On a drawing robot's tool this part guides a sprung pen slide up and down by 5 mm and joins it to a tool body, whose front face is 33 mm wide and 50.5 mm high, with holes for 2.2 mm tapping screws, whose heads are 1.8 mm high, 14.5 and 37.5 mm above its lower edge and 8 mm either side of the middle. The slide is 23 mm high and 26.8 mm wide, its lowest position is 9 mm above that edge, and its back stays 3.9 mm ahead of the face; it runs on two steel rods of 3 × 50 mm, 16 mm apart and 8.4 mm ahead of the face, with a 12.5 mm spring above it on each rod. The frame may be pressed down with 5 N, and 3,000 are made a year.

The frame has to hold two rods parallel, stop the slide at both ends and bolt to a flat face. A window-shaped ABS moulding, 11.5 mm deep, does all three.

- **Window:** 35.5 mm high, which is the slide plus its springs. The lower edge is the bottom stop.
- **Upper stop:** a narrow rib on the back wall overlaps the slide's back by 0.9 mm and catches it after 4.93 mm, as the window's draft lifts the slide's lowest position by 0.07 mm. The springs are still 7.5 mm long there.
- **Bars:** top and bottom are hollowed from behind to avoid thick plastic, which would sink and pull the rods out of line. Each rod end still sits in two webs.
- **Rod holes:** moulded holes wouldn't be parallel enough for a free-running slide, so all are reamed in one jig to 3.04 mm. The rods are glued in.
- **Back wall:** 1.8 mm thick, with four screw holes that are reached through the window before the slide goes in.

CAD program (build123d, mm):

```python
"""Pen frame. x points ahead and y up; the tool body's front face is at x = 75, its lower edge at y = -11.5 and its middle at z = 0."""

from collections import namedtuple
from math import atan2, cos, degrees, dist, radians, sin, tan
from build123d import *

LEAD = 0.3  # lead-in chamfer of bores and shaft ends
PITCH = {2: 0.4, 2.5: 0.45, 3: 0.5, 4: 0.7}  # metric coarse
WRIST_Y = (-11.5, 29.5)
WRIST_Z = 16.5
ADAPTER_X = (63, 75)
ADAPTER_TOP = 39
FRAME_X, WINDOW, FRAME_WALL = 86.5, (-2.5, 33, 14), 1.8
FRAME_SCREWS = [(y, z) for y in (3, 26) for z in (-8, 8)]
GUIDE_X = 83.4
GUIDE_Z = 8
GUIDE = (3, 50)
SLIDE_H = 23
PEN_TRAVEL = 5


def polar(r, angle, at=(0, 0)):
    return at[0] + r * cos(radians(angle)), at[1] + r * sin(radians(angle))


def bearing_to(a, b):
    return degrees(atan2(b[1] - a[1], b[0] - a[0]))


def closed(runs):
    """A face from runs of one point (a corner) or three (an arc), joined by straight lines."""
    edges = []
    for run, following in zip(runs, runs[1:] + runs[:1]):
        if len(run) == 3:
            edges.append(Edge.make_three_point_arc(*run))
        if dist(run[-1], following[0]) > 1e-6:
            edges.append(Edge.make_line(run[-1], following[0]))
    face = Face(Wire(edges))
    return face if face.normal_at().Z > 0 else closed([run[::-1] for run in runs[::-1]])


def corner_runs(corners):
    runs = []
    for before, corner, after in zip(corners[-1:] + corners[:-1], corners, corners[1:] + corners[:1]):
        if len(corner) == 2 or not corner[2]:
            runs.append([corner[:2]])
            continue
        back, on, r = bearing_to(corner, before), bearing_to(corner, after), corner[2]
        half = ((on - back + 180) % 360 - 180) / 2
        leg, rise = r / tan(radians(abs(half))), r / sin(radians(abs(half))) - r
        runs.append([polar(leg, back, corner), polar(rise, back + half, corner), polar(leg, on, corner)])
    return runs


def outline(*corners):
    """A polygon through (x, y), or (x, y, r) for a rounded corner."""
    return closed(corner_runs(list(corners)))


def span(x0, x1, y0, y1, r=0):
    return outline((x0, y0, r), (x1, y0, r), (x1, y1, r), (x0, y1, r))


def disc(d, at=(0, 0)):
    return Face(Wire.make_circle(d / 2, Plane((at[0], at[1], 0))))


def discs(d, spots):
    return [disc(d, at) for at in spots]


def prism(sketch, z0, z1, draft=0, on=Plane.XY):
    """The sketch at z0, extruded to z1; it narrows on the way by the draft."""
    solids = []
    for face in sketch if isinstance(sketch, list) else sketch.faces():
        way = Vector(0, 0, abs(z1 - z0))
        solid = Solid.extrude_taper(face, way, draft) if draft else Solid.extrude(face, way)
        solids.append((solid if z1 > z0 else solid.mirror(Plane.XY)).moved(on.location * Pos(0, 0, z0)))
    return solids[0] if len(solids) == 1 else solids


def domed(sketch, z0, z1, r, draft=0, on=Plane.XY):
    """A prism whose end at z1 is rounded by r."""
    solid = prism(sketch, z0, z1, draft)
    return solid.fillet(r, level(solid, z1)).moved(on.location)


def pad(*args, **words):
    add(prism(*args, **words))


def pocket(*args, **words):
    add(prism(*args, **words), mode=Mode.SUBTRACT)


ALONG_X = Plane((0, 0, 0), x_dir=(0, 1, 0), z_dir=(1, 0, 0))  # sketch (y, z)


def level(part, z):
    return part.edges().filter_by(lambda e: abs(e.bounding_box().min.Z - z) < 1e-3 and abs(e.bounding_box().max.Z - z) < 1e-3)


Bore = namedtuple("Bore", "kind d depth at way through lead")  # kind: drill, ream, tap, or seat (flat floor)
DOWN = (0, 0, -1)


def bores(kind, d, depth, spots, z=None, way=DOWN, through=False, lead=None):
    lead = {"drill": 0, "tap": 0}.get(kind, LEAD) if lead is None else lead
    return [Bore(kind, d, depth, tuple(at) if z is None else (*at, z), way, through, lead) for at in spots]


def drilled_depth(b):
    """Full diameter of the drill: past the thread by three pitches, past the reamer by a millimetre."""
    return b.depth + (0 if b.through else 3 * PITCH[b.d] if b.kind == "tap" else b.kind == "ream")


def drill_size(b):
    return round(b.d - PITCH[b.d], 2) if b.kind == "tap" else round(b.d - 0.2, 1) if b.kind == "ream" else b.d


def machine(holes):
    cutters = []
    for b in holes:
        r, core, deep = b.d / 2, drill_size(b) / 2, drilled_depth(b)
        mouth = [(r + b.lead + 0.2, -0.2), (r, b.lead)] if b.lead else [(r, -0.2)]
        end = [(0, b.depth)] if b.through or b.kind == "seat" else [(core, b.depth), (core, deep), (0, deep + core * tan(radians(20)))][2 * (core == r):]
        section = Plane.XZ * outline((0, -0.2), *mouth, (r, b.depth), *end)
        cutters.append(Solid.revolve(section, 360, Axis.Z).moved(Plane(b.at, z_dir=b.way).location))
    add(cutters, mode=Mode.SUBTRACT)


FRAME_BORES = [b for y, inner, way in ((WRIST_Y[0], WINDOW[0], 1), (ADAPTER_TOP, WINDOW[1], -1))
               for b in bores("ream", GUIDE[0] + 0.04, abs(inner - y) + 0.3, [(GUIDE_X, y, s * GUIDE_Z) for s in (-1, 1)], way=(0, way, 0), through=True, lead=0)]


def frame_cores():
    """They hollow the top and bottom bars from behind."""
    bars = [(WRIST_Y[0] + FRAME_WALL, WINDOW[0] - FRAME_WALL - 0.3), (WINDOW[1] + FRAME_WALL + 0.3, ADAPTER_TOP - FRAME_WALL)]
    return [domed(span(*y, -WINDOW[2], WINDOW[2], 1), ADAPTER_X[1], FRAME_X - 1.4, 0.7, 0.55, ALONG_X) for y in bars]


def frame_window():
    """The slide's room: round at its floor, and tighter in its corners, where the slide stops."""
    plan, ends = (*WINDOW[:2], -WINDOW[2], WINDOW[2]), (FRAME_X, ADAPTER_X[1] + FRAME_WALL)
    return domed(span(*plan), *ends, FRAME_WALL / 2, 0.55, ALONG_X) & prism(span(*plan, 0.6), *ends, 0.55, ALONG_X)


def pen_frame_moulding():
    back = ADAPTER_X[1]
    with BuildPart() as p:
        pad(span(WRIST_Y[0], ADAPTER_TOP, -WRIST_Z, WRIST_Z, 1.2), back, FRAME_X, 0.55, ALONG_X)
        add(frame_window(), mode=Mode.SUBTRACT)
        pad(span(WINDOW[0] + SLIDE_H + PEN_TRAVEL, WINDOW[1] + 1, -1.2, 1.2), back + FRAME_WALL, back + FRAME_WALL + 3, on=ALONG_X)  # the slide's upper stop
        add(frame_cores(), mode=Mode.SUBTRACT)
        pocket(discs(2.4, FRAME_SCREWS), back, back + FRAME_WALL, on=ALONG_X)
    return p.part


casting = pen_frame_moulding()
holes = FRAME_BORES
right = True

with BuildPart() as p:
    add(casting)
    machine(holes)
    if not right:
        mirror(about=Plane.XY, mode=Mode.REPLACE)

result = p.part
```
